Two live contact plates and the insulator between them must be centred on a grounded brass collar without touching it. Design the piece that does this, 100,000 a year.

The datum is the front face of the first plate. The three layers are 0.5, 0.5 and 0.4 mm thick, and drop on from the rear after your part is in place. Their holes will be cut to your outline plus 0.1 mm on diameters. The collar has 48 knurl teeth, 7.6 mm over the crests and 7.4 mm at the roots, and your part must grip it.

Flat insulators close both ends. A rivet rim 9 mm across squeezes everything, and its force should end up in the plates, not in your part. The round part of the plates' holes must stay under that rim.

Keep plate and collar 0.4 mm apart. A fitter who holds the jack by one solder lug can put up to 0.5 N m through one plate.

Nylon PA6 insulates, grips the knurl and yields under the rim, so the clamp moves to the plates as the ring relaxes. The ribbed outline suits injection moulding.

The bore is 7.5 mm, so the teeth bite 0.05 mm a side. Outside, 8.8 mm leads to plate holes of 8.9 mm, just under the 9 mm rim. The plates then stand (8.9 − 7.6)/2 = 0.65 mm from the teeth. The length is 1.4 mm, flush with the three layers.

Six round ribs, 1.2 mm in diameter and centred on the outside circle, stop the plates from turning. Their roots are blended at 0.3 mm. A 0.1 mm chamfer at the rear helps the layers drop on.

Torque is the weak spot. At 0.5 N m each rib takes about 18 N. On the 0.4 mm plate the chamfer leaves 0.3 mm of rib, so that is 18/(0.6 × 0.3) = 100 MPa, more than nylon can bear. Friction in the clamped stack must carry a share, which needs a test.

The part in FreeCAD (millimetres):

```python
"""Centring ring."""

import math

import FreeCAD as App
import Part
from FreeCAD import Vector

KNURL_SEAT = 7.5
WAFER_T, TIP_T, SHORT_T = 0.5, 0.5, 0.4
CENTRING_D, CENTRING_CHAMFER = 8.8, 0.1
RIBS, RIB_D, RIB_ROOT_R = 6, 1.2, 0.3  # on the centring ring; they key the tip plate, middle wafer and ring plate

THICKNESS = TIP_T + WAFER_T + SHORT_T

rib = Part.makeCylinder(RIB_D / 2, THICKNESS, Vector(-CENTRING_D / 2, 0, 0))
ribs = [rib.rotated(Vector(0, 0, 0), Vector(0, 0, 1), i * 360 / RIBS) for i in range(RIBS)]
ribbed = Part.makeCylinder(CENTRING_D / 2, THICKNESS).multiFuse(ribs).removeSplitter().Solids[0]

rib_roots = [
    e
    for e in ribbed.Edges
    if isinstance(e.Curve, Part.Line)
    and abs(math.hypot(e.CenterOfMass.x, e.CenterOfMass.y) - CENTRING_D / 2) < 0.01
]
ring = ribbed.makeFillet(RIB_ROOT_R, rib_roots)

top = max(ring.Faces, key=lambda f: f.CenterOfMass.z)
ring = ring.makeChamfer(CENTRING_CHAMFER, top.Edges)

result = ring.cut(Part.makeCylinder(KNURL_SEAT / 2, THICKNESS + 2, Vector(0, 0, -1)))
Part.show(result)
```
